A spring keeps a glass stopcock's plug in its seat, and this part holds the spring compressed. Users take it off for every cleaning and refit it by hand, often in gloves.

- It screws onto the plug's glass tail: round thread, 8.5 mm across, pitch 1.59. The tail ends 7.5 mm beyond the shoulder described next.
- It stops against a 45° shoulder that narrows from a 10 mm shank. The shoulder's wide edge is the datum and is level with this part's inner face.
- The spring bears on that face with 14 N. It is 10.5 mm inside and 12.5 mm outside.
- Finger torque reaches about 120 N mm, and must not chip the glass.
- It must work whichever way round it is fitted.
- Autoclave at 121 °C; solvent on the user's gloves.
- 1,000 a year, without a mould.

Glass threads chip against hard metal, so the nut is PP, which also bears the autoclave. Turning from rod needs no mould.

Both ends have the same 45° countersink, opening from the 8.5 mm bore to 10 mm. Either one seats on the shoulder, so the nut cannot be fitted the wrong way round. The thread runs right through.

The outside is 15 mm across, so 120 N mm takes about 8 N from finger and thumb. On a smooth rim in a wet or greasy glove, with friction near 0.1, those 8 N need a pinch of about 80 N, more than many hands can give. So the rim has a straight knurl of 1 mm pitch, cut 0.3 mm deep between the chamfers. At that friction its 45° flanks hold about 1.2 times the force that presses on them: with only a quarter of the pinch on the flanks, about 21 N is enough. A 0.8 mm chamfer on each rim still leaves a flat ring from 10 to 13.4 mm, and the whole spring end, 10.5 to 12.5 mm, lies on it. At 8 mm long, the nut covers the 7.5 mm tail and shields the end of the glass.

The part in OpenSCAD (millimetres):

```openscad
// Nut.

$fn = 96;

SHANK_D = 10;
TAIL_D = 8.5;
NUT_D = 15;
NUT_H = 8;
NUT_EDGE = 0.8;
KNURL_PITCH = 1;
KNURL_DEPTH = 0.3;  // less than NUT_EDGE, so that the grooves run out in the chamfers
NUT_SINK = (SHANK_D - TAIL_D) / 2;
KNURL_N = round(PI * NUT_D / KNURL_PITCH);

module nut() {
    difference() {
        rotate_extrude()
            polygon([
                [TAIL_D / 2, NUT_SINK],
                [SHANK_D / 2, 0],
                [NUT_D / 2 - NUT_EDGE, 0],
                [NUT_D / 2, NUT_EDGE],
                [NUT_D / 2, NUT_H - NUT_EDGE],
                [NUT_D / 2 - NUT_EDGE, NUT_H],
                [SHANK_D / 2, NUT_H],
                [TAIL_D / 2, NUT_H - NUT_SINK]
            ]);
        // Straight knurl: four-sided cutters leave grooves with 45 degree flanks
        for (i = [1 : KNURL_N])
            rotate([0, 0, i * 360 / KNURL_N])
                translate([NUT_D / 2, 0, 0])
                    cylinder(r = KNURL_DEPTH, h = NUT_H, $fn = 4);
    }
}

nut();
```
